Design the swinging arm that carries the left drive wheel of a floor-cleaning robot, with its motor and gears.

Datum: the wheel axle, at the plane of the inboard gear cover; w runs outboard.

- Wheel: 68 mm across, 18 mm wide, centre at w 27. Its hub has a ring of 16.4 mm inside diameter from w 19 outward. The axle runs in a bush of 8 × 11 × 8 mm at w 16 to 24.
- Three gears, 29.6 mm across: one on the axle, reaching w 14.7, and two on 2 mm pins, 18 and 36 mm behind it, reaching w 14.5 and 10.9.
- Motor 54 mm behind, lying outboard: 6.5 mm pilot, two M3 holes 17 mm apart, shaft 16.5 mm long. Its pinion starts at w 0.5.
- Pivot shaft, 4 mm, 71 mm behind and 12 mm below; fixed walls at w −4.5 and 17.5.
- Fixed stop 18 mm above the axle, 2 mm thick; the arm swings down 21°. A slot in the stop, 48 to 70.6 mm behind and at w 4 to 17.15, lets the spring's horn through, and its front edge ends the swing. There the horn also presses a switch, whose plunger lies at w 15.5, 24.9 mm above the axle, with its tip 47.1 mm behind.
- A spring pulls forward with about 13 N, 65 mm behind, 29.5 mm above, at w 8.5.
- Wheel load 13 N, drive torque up to 0.8 N m. Hair and dust.
- 60,000 a year.

Gear centres matter most here, so one ABS moulding holds the bush, the motor and the outer ends of both pins, and no joint can shift their 18 mm spacing there. It is a box 17 mm deep with 2 mm walls, open inboard for the gears and closed by the cover on four screws. The 16.5 mm shaft puts the motor on the outer face.

The top edge lies 18 mm above the axle, so the case itself meets the stop. The bush is pressed into a 10.96 mm bore. Its 15 mm boss reaches 5 mm into the hub's ring, a labyrinth against hair.

The pivot bore is 4.15 mm at its tightest and opens both ways, as the mould's two pins need.

The spring pulls on a peg on a horn 8 mm wide and 3 mm thick. With 13 N at 11.5 mm above the case, it bends at about 5 MPa, and the spring's 7 mm offset to the side twists it by about as much, which is little for ABS. The horn's root leans by 3.5°, so that the parting can step up under it without a slide.

CAD program (FreeCAD, mm):

```python
"""Left wheel arm.

The origin is the brief's datum: x runs forward, y down, and z outboard as w does. The right arm, whose mirror image it is, has y up.
AXLE_Z, PIVOT_Z and SPRING_Z count from the floor; ARM_Y, SPRING_Y and WELL_Y (the fixed walls round the wheel) from the robot's middle.
"""

import math
import FreeCAD as App
import Part
from FreeCAD import Vector

WALL = 2
DRAFT = 0.6
SHUT_OFF = 3.5  # degrees, wherever the halves of a mould slide onto each other
CORNER = WALL / 2  # radius in the inside corners
PLAY = 0.2  # between moulded pieces that run on each other
LEAD = 0.4  # chamfer that leads a pin, bush or shaft into its seat
CLEAR = 3.2
SMALL_PILOT = 1.7
WHEEL_D = 68
AXLE_Z = WHEEL_D / 2
ARM_Y, ARM_T, ARM_R, ARM_TAIL = 89, 17, 18, -67.5
PIVOT_X = -71
PIVOT_Z = 22
PIVOT_D = 4
MODULE = 0.6
PINION_TEETH = 12
WHEEL_TEETH = 48
STAGE = MODULE * (PINION_TEETH + WHEEL_TEETH) / 2
ARM_SCREWS = [(-9, 15.4), (-9, -15.4), (-49, 14.4), (-49, -14.4)]
HORN_X = -65
HORN_W = 8
SPRING_Y = 97.5
SPRING_Z = 63.5
WELL_Y = (82.5, 102, 114, 130)  # inner wall, inner wall ahead of the arm, outer wall behind the wheel, outer wall
MOTOR_HOLES = 17
AXLE_D = 8


def polar(r, angle, about=(0, 0), z=0):
    return Vector(about[0] + r * math.cos(math.radians(angle)), about[1] + r * math.sin(math.radians(angle)), z)


def lean(height, draft=DRAFT):
    """How far a drafted wall moves over a height."""
    return height * math.tan(math.radians(draft))


def rect(x0, x1, y0, y1, z):
    return Part.makePolygon([Vector(x0, y0, z), Vector(x1, y0, z), Vector(x1, y1, z), Vector(x0, y1, z), Vector(x0, y0, z)])


def link(a, ra, b, rb, z):
    """Two circles and the tangents between them."""
    way = math.degrees(math.atan2(b[1] - a[1], b[0] - a[0]))
    spread = math.degrees(math.acos((ra - rb) / math.dist(a, b)))
    rear = [polar(ra, way + turn, a, z) for turn in (spread, 180, -spread)]
    front = [polar(rb, way + turn, b, z) for turn in (-spread, 0, spread)]
    return Part.Wire([
        Part.Arc(*rear).toShape(),
        Part.LineSegment(rear[2], front[0]).toShape(),
        Part.Arc(*front).toShape(),
        Part.LineSegment(front[2], rear[0]).toShape(),
    ])


def discs(d, centres, z0, z1, draft=DRAFT):
    """Round solids of diameter d at z0, narrowing on the way to z1 by the draft."""
    height = abs(z1 - z0)
    way = Vector(0, 0, math.copysign(1, z1 - z0))
    solids = []
    for x, y in centres:
        base = Vector(x, y, z0)
        if draft:
            solids.append(Part.makeCone(d / 2, d / 2 - lean(height, draft), height, base, way))
        else:
            solids.append(Part.makeCylinder(d / 2, height, base, way))
    return solids


def bore(d, centres, z0, z1):
    """Holes that a plain core pin makes."""
    return discs(d, centres, z0, z1, 0)


def cores(d, centres, mouth, floor):
    """Tapered core pins, of diameter d half way down."""
    return discs(d + lean(abs(mouth - floor)), centres, mouth, floor)


def seating(d, centres, mouth, floor):
    """A hole that grips over its last 2 mm and opens from there toward its mouth."""
    land = floor + math.copysign(2, mouth - floor)
    return bore(d, centres, floor, land) + discs(d, centres, land, mouth, -DRAFT)


def lead_in(d, centres, face, inward, lead=LEAD):
    """Chamfers the mouths of holes; inward is 1 where they run up from the face, -1 where they run down."""
    depth = lead + 0.1
    return discs(d + 2 * lead, centres, face, face + inward * depth, 45)


ARM_PIVOT = (PIVOT_X, PIVOT_Z - AXLE_Z)
ARM_ROOF, HORN_Z = ARM_T - WALL, ARM_T - 3
ARM_MOTOR, ARM_PINS = (-3 * STAGE, 0), [(-2 * STAGE, 0), (-STAGE, 0)]
ARM_MOTOR_SCREWS = [(ARM_MOTOR[0], side * MOTOR_HOLES / 2) for side in (1, -1)]
GEAR_Z = (0.4, 4, 7.5)  # where the two clusters and the wheel gear begin
CLUSTER_L = 10.5
PIN_L, PIN_ENDS = 18, (-1.8, -1.2, -1.2)  # where the pins of the two clusters and of the axle begin
BUSH = (AXLE_D, 11, 8)
HORN_PEG = 5


def arm_plan(inset, z):
    r = ARM_R - inset
    tail = ARM_TAIL + inset
    corner = 5 - inset
    x, y = tail + corner, r - corner
    return Part.Wire([
        Part.LineSegment(Vector(x, -r, z), Vector(0, -r, z)).toShape(),
        Part.Arc(Vector(0, -r, z), Vector(r, 0, z), Vector(0, r, z)).toShape(),
        Part.LineSegment(Vector(0, r, z), Vector(x, r, z)).toShape(),
        Part.Arc(Vector(x, r, z), polar(corner, 135, (x, y), z), Vector(tail, y, z)).toShape(),
        Part.LineSegment(Vector(tail, y, z), Vector(tail, -y, z)).toShape(),
        Part.Arc(Vector(tail, -y, z), polar(corner, 225, (x, -y), z), Vector(x, -r, z)).toShape(),
    ])


def arm_block(inset, height):
    return Part.makeLoft([arm_plan(inset, 0), arm_plan(inset + lean(height), height)], True, True)


def pivot_link():
    tip = (ARM_TAIL + 1.2, ARM_PIVOT[1] + 4)
    wires = [link(ARM_PIVOT, PIVOT_D / 2 + 2.2 - lean(z), tip, 1.1 - lean(z), z) for z in (0, ARM_T)]
    return Part.makeLoft(wires, True, True)


def horn_root(y0, y1):
    slope = lean(HORN_Z, SHUT_OFF)
    half = HORN_W / 2 + slope
    return Part.makeLoft([
        rect(HORN_X - half, HORN_X + half, y0, y1, 0),
        rect(HORN_X - HORN_W / 2, HORN_X + HORN_W / 2, y0 + slope, y1 - slope, HORN_Z),
    ], True, True)


def make_right_wheel_arm():
    horn = SPRING_Z - AXLE_Z
    pivot_end = WELL_Y[0] + WALL + 0.3 - ARM_Y
    bush_end = ARM_T + BUSH[2] - 1
    arm = arm_block(0, ARM_T).fuse(pivot_link()).removeSplitter()

    # root of the horn that the spring pulls on
    limits = Part.Face(Part.makePolygon([
        Vector(-80, 10, 0),
        Vector(-80, ARM_R, 0),
        Vector(-80, ARM_R + lean(ARM_T), ARM_T),
        Vector(-80, 10, ARM_T),
        Vector(-80, 10, 0),
    ])).extrude(Vector(30, 0, 0))
    root = horn_root(ARM_R - 6.5, ARM_R + 2).common(limits)
    arm = arm.fuse(root).removeSplitter()

    # a pocket with round corners under its roof
    room = arm_block(WALL, ARM_ROOF)
    room = room.makeFillet(CORNER, [e for e in room.Edges if e.CenterOfMass.z > ARM_ROOF - 0.01])
    arm = arm.cut(room)

    pads = discs(4.2, ARM_SCREWS, 0, ARM_ROOF + 0.5, -DRAFT)
    pads += discs(PIVOT_D + 4.2, [ARM_PIVOT], 0, pivot_end)
    pads.append(Part.makeBox(HORN_W, horn - (ARM_R - 5.5), ARM_T - HORN_Z, Vector(HORN_X - HORN_W / 2, ARM_R - 5.5, HORN_Z)))
    pads += discs(HORN_W + 2, [(HORN_X, horn)], HORN_Z, ARM_T, 0)
    pads += discs(HORN_PEG, [(HORN_X, horn)], HORN_Z, SPRING_Y - ARM_Y - 4.1)
    pads += discs(BUSH[1] + 4, [(0, 0)], ARM_T, bush_end)
    for pad in pads:
        arm = arm.fuse(pad)
    arm = arm.removeSplitter()

    # inside corner round the foot of the bush's boss
    foot = Vector(0, 0, ARM_T)
    arm = arm.makeFillet(CORNER, [e for e in arm.Edges if e.CenterOfMass.distanceToPoint(foot) < 0.01])

    pads, holes = [], []
    for pin, end in zip(ARM_PINS, GEAR_Z):
        pads += discs(5, [pin], ARM_ROOF, end + CLUSTER_L + PLAY)
        holes += lead_in(2.05, [pin], end + CLUSTER_L + PLAY, 1)
    pads += discs(5, ARM_PINS, ARM_T, ARM_T + 0.8, 0)
    for pin, end in zip(ARM_PINS, PIN_ENDS):
        holes += seating(2.05, [pin], 0, end + PIN_L + PLAY)
    holes += seating(BUSH[1] - 0.04, [(0, 0)], bush_end, ARM_T - 1)
    holes += lead_in(BUSH[1] + 0.1, [(0, 0)], bush_end, -1)
    holes += discs(AXLE_D + 0.8, [(0, 0)], ARM_T, ARM_ROOF, 2)
    for end in (ARM_T, -5):
        holes += discs(PIVOT_D + 0.15, [ARM_PIVOT], 6, end, -DRAFT)
    holes += lead_in(PIVOT_D + 0.35, [ARM_PIVOT], pivot_end, 1)
    holes += bore(6.6, [ARM_MOTOR], 0, ARM_T)
    holes += lead_in(6.6, [ARM_MOTOR], ARM_T, -1)
    holes += bore(CLEAR, ARM_MOTOR_SCREWS, ARM_ROOF, ARM_T)
    holes += cores(SMALL_PILOT, ARM_SCREWS, 0, ARM_ROOF - 2)
    for pad in pads:
        arm = arm.fuse(pad)
    arm = arm.removeSplitter()
    for hole in holes:
        arm = arm.cut(hole)
    return arm.removeSplitter()


def make_left_wheel_arm():
    return make_right_wheel_arm().mirror(Vector(0, 0, 0), Vector(0, 1, 0))


result = make_left_wheel_arm()
Part.show(result)
```
